A tiny gearbox, 12 mm wide (x) and 10 high (y), starts with this plate, which lies on the motor's end face and ties the gearbox to it. From the shaft's axis on that face, the motor offers a 4.02 mm boss, 0.6 high, in the centre and M1.6 threads at (±3.8, 0); the plate must hold two hardened gear pins upright, 0.72 mm at (-0.09, 2.85) and 0.82 mm at (-3.17, 1.91), and two brass posts with 1.8 mm tails at (3.8, 2.9) and (-3.8, -2.9). The larger pin sees up to 20 N sideways, the motor's pinion begins 0.85 mm from the face, and 200,000 plates are needed a year.

Brass sheet of 0.8 mm fits under the pinion and can be stamped at this volume. The gears' centres depend on the holes, so after blanking they are sized in a jig.

The centre hole is 4.03 mm, 0.01 over the boss, so the boss centres the gearbox, and the screws clamp it and set its angle. The pins press into holes of 0.71 and 0.81 mm, 0.01 tight.

The screw holes are 1.7 mm, countersunk to 2.6 on the gear side, which keeps the heads out of the gears' room. The posts' holes are countersunk to 2.3 mm on the motor side. Their tails are riveted into that, and the plate still lies flat on the motor. The narrowest metal is 0.3 mm at the front surface, between the larger pin's hole and a countersink. Corners are rounded to 0.8 mm.

The part in FreeCAD (millimetres):

```python
"""Rear plate."""

from math import acos, cos, degrees, radians, sin
import FreeCAD as App
import Part
from FreeCAD import Vector

BODY_W, BODY_H = 12, 10  # N20 section
CLOSE = 0.01  # play of the pilots that keep the gears' axes, and interference of the gear pins and the hard output wheel
PLAY = 0.03  # running play, off the shaft
LEAD_IN = 0.1
PLATE_T, PLATE_R = 0.8, 0.8
POSTS = [(3.8, 2.9), (-3.8, -2.9)]
MOTOR_HOLES = [(3.8, 0), (-3.8, 0)]
SCREW_HOLE, SINK_D = 1.7, 2.6
TAIL_HOLE = 1.8
RIVET_D = 2.3
BOSS_HOLE = 4.03
PIN_BORE = {1: 0.75, 2: 0.85, 4: 0.85}  # by gear: its pin is free in this hole
PIN_HOLE = {n: bore - PLAY - CLOSE for n, bore in PIN_BORE.items()}  # and is pressed into this one
MODULE = {1: 0.15, 2: 0.15, 3: 0.16, 4: 0.18, 5: 0.2}
PINION_TEETH = {0: 12, 1: 10, 2: 10, 3: 13, 4: 10}
WHEEL_TEETH = {1: 26, 2: 33, 3: 36, 4: 28, 5: 27}
PIN_R, PIN_ANGLE = 3.7, 149  # of gear 2's pin; gear 4's stands opposite, and gear 3 idles on the output's journal
PITCH_SUM = {n: MODULE[n] * (PINION_TEETH[n - 1] + WHEEL_TEETH[n]) / 2 for n in MODULE}
CENTRES = {n: PITCH_SUM[n] if n < 3 else PIN_R for n in MODULE}
FIRST_ANGLE = PIN_ANGLE - degrees(acos((CENTRES[1] ** 2 + PIN_R ** 2 - CENTRES[2] ** 2) / (2 * CENTRES[1] * PIN_R)))


def polar(r, angle):
    return r * cos(radians(angle)), r * sin(radians(angle))


AXES = {0: (0, 0), 1: polar(CENTRES[1], FIRST_ANGLE), 2: polar(PIN_R, PIN_ANGLE), 3: (0, 0), 4: polar(PIN_R, PIN_ANGLE + 180), 5: (0, 0)}


def sunk_hole(diameter, sink_diameter, mouth, direction):
    """A through hole with a 90 degree countersink at its mouth."""
    r, sink_r = diameter / 2, sink_diameter / 2
    hole = Part.makeCylinder(r, PLATE_T, mouth, direction)
    return hole.fuse(Part.makeCone(sink_r, r, sink_r - r, mouth, direction))


def led_hole(diameter, mouth, direction):
    """A through hole whose mouth has a lead-in."""
    return sunk_hole(diameter, diameter + 2 * LEAD_IN, mouth, direction)


UP, DOWN = Vector(0, 0, 1), Vector(0, 0, -1)

plate = Part.makeBox(BODY_W, BODY_H, PLATE_T, Vector(-BODY_W / 2, -BODY_H / 2, 0))
corners = [e for e in plate.Edges if abs(e.Vertexes[0].Z - e.Vertexes[-1].Z) > PLATE_T / 2]
plate = plate.makeFillet(PLATE_R, corners)
for n in (1, 2):
    plate = plate.cut(Part.makeCylinder(PIN_HOLE[n] / 2, PLATE_T, Vector(*AXES[n], 0)))
for at in MOTOR_HOLES:
    plate = plate.cut(sunk_hole(SCREW_HOLE, SINK_D, Vector(*at, PLATE_T), DOWN))
plate = plate.cut(led_hole(BOSS_HOLE, Vector(0, 0, 0), UP))
for at in POSTS:
    plate = plate.cut(sunk_hole(TAIL_HOLE, RIVET_D, Vector(*at, 0), UP))

result = plate.removeSplitter()
Part.show(result)
```
